Two M4 screws hold a 450 g range camera on a rover's tilting head, and this part lies between the camera and the 29 mm high block below it. Measure from the midpoint of the screws, which stand 15 mm ahead and 15 mm behind. Each runs up through a 6 mm locating sleeve, which must line up block, part and camera. The camera's body reaches 41 mm forward, and its plug 41 mm back. The camera's cable must be tied 110 mm back, so that it bends gently into the plug. Users also want at least 50 mm of free length ahead of the camera to clamp small sensors on. The camera's underside sits 20 mm above the block. Two are needed a year.

The part is a spacer, a cable arm and a clamping bar at once, and a straight length of square tube does all three. I saw it from 20 x 20 x 2 mm 6061-T6; its height is the 20 mm that the camera needs, so no face has to be milled. Black anodising keeps glare away from the lenses.

It is 225 mm long. The rear end reaches 123 mm, 13 mm past the cable tie. The front end reaches 102 mm, which leaves 61 mm free ahead of the camera, and a square section keeps clamped sensors from turning.

Two holes, 30 mm apart, are reamed to 6.05 mm through both walls in one pass. The sleeves fit with 0.05 mm of play, so the camera keeps its direction when it is taken off and put back. The flat faces above and below bear on the tube's side walls, so the screws do not dent it.

The model, in FreeCAD:

```python
"""Sensor rail."""

import FreeCAD as App
import Part
from FreeCAD import Vector

TUBE_R = 1
RISER_PITCH = 30
SLEEVE_HOLE = 6.05
RAIL_W = 20
RAIL_WALL = 2
RAIL_X = (-102, 123)


def half_section(points):
    """A face for revolving about z, from (radius, z) corners."""
    corners = [Vector(r, 0, z) for r, z in points]
    return Part.Face(Part.makePolygon(corners + corners[:1]))


def reamed(at, d, depth, lead=0.3):
    """A cutter for a through hole, down from its mouth, with a 90 degree lead-in."""
    r, lift = d / 2, 0.5
    mouth = r + lead
    corners = [(0, lift), (mouth, lift), (mouth, 0), (r, -lead), (r, -depth - lift), (0, -depth - lift)]
    cutter = half_section(corners).revolve(Vector(0, 0, 0), Vector(0, 0, 1), 360)
    return cutter.translated(at)


RISER_SCREWS = [(side * RISER_PITCH / 2, 0) for side in (-1, 1)]
RAIL_HOLES = [reamed(Vector(x, y, RAIL_W / 2), SLEEVE_HOLE, RAIL_W) for x, y in RISER_SCREWS]

length = RAIL_X[1] - RAIL_X[0]
bore_w = RAIL_W - 2 * RAIL_WALL

rail = Part.makeBox(length, RAIL_W, RAIL_W, Vector(RAIL_X[0], -RAIL_W / 2, -RAIL_W / 2))
rail = rail.makeFillet(TUBE_R, [e for e in rail.Edges if e.BoundBox.XLength > length / 2])
rail = rail.cut(Part.makeBox(length + 2, bore_w, bore_w, Vector(RAIL_X[0] - 1, -bore_w / 2, -bore_w / 2)))
for hole in RAIL_HOLES:
    rail = rail.cut(hole)

result = rail
Part.show(result)
```
